Disc springs push up on this part with 16 kN along a 40 mm circle, and four M5 screws in a 36 mm square, with heads 9.5 mm across, hold it down. With the springs' axis and the plate's underside as datum, a guide neck 19.9 mm in diameter enters from below by 1.65 mm. From above, a plastic nut boss comes down to z = 4.9 mm, about 17 mm across flats at its end and widening at 45°. From its middle a round bolt well, 14 mm in diameter, goes on down to z = −4.3 mm, so the plate must be open right through. A live strap 25 mm wide stands upright 22.5 mm from the axis, centred on one side. This part is earthed, so at least 1.5 mm of insulating gel must remain between them. Build rate: 40,000 a year, two to each module.

Bending across the middle governs. Half the load gives 8,000 × (18 − 12.7) = 42,000 Nmm, and the section beside the bore, 20.6 × 5 mm less the countersink, sees about 505 MPa. Hardened 42CrMo4 at 42 HRC yields near 1,200 MPa. The plate is pierced and blanked, drilled and countersunk in a jig, hardened and phosphated.

The sides are 41 mm apart, just enough to back the 40 mm spring circle, and leave 2 mm to the live strap. Only the corners grow outward, as ears of 4.75 mm radius that carry the full screw heads. Blends of 4 mm radius join them to the sides.

The screw holes are 5.5 mm. The bore is 20.4 mm, with 0.25 mm play a side on the neck, and opens to 22.4 mm at the top to clear the nut boss.

The part in build123d (millimetres):

```python
"""Clamp plate."""

from build123d import *

SCREW_PITCH = 36
SPRING_BORE = 20.4
PLATE_W, PLATE_T, PLATE_HOLE, EAR_R, EAR_BLEND = 41, 5, 5.5, 4.75, 4
PLATE_MOUTH = 22.4  # the bore is countersunk to clear the lid's nut boss

with BuildPart() as plate:
    with BuildSketch() as outline:
        Rectangle(PLATE_W, PLATE_W)
        with GridLocations(SCREW_PITCH, SCREW_PITCH, 2, 2):
            Circle(EAR_R)
        fillet([v for v in outline.vertices() if min(abs(v.X), abs(v.Y)) < (SCREW_PITCH - EAR_R) / 2], EAR_BLEND)
    extrude(amount=PLATE_T)
    with Locations((0, 0, PLATE_T)):
        CounterSinkHole(SPRING_BORE / 2, PLATE_MOUTH / 2, counter_sink_angle=90)
    with GridLocations(SCREW_PITCH, SCREW_PITCH, 2, 2):
        Hole(PLATE_HOLE / 2)

result = plate.part
```
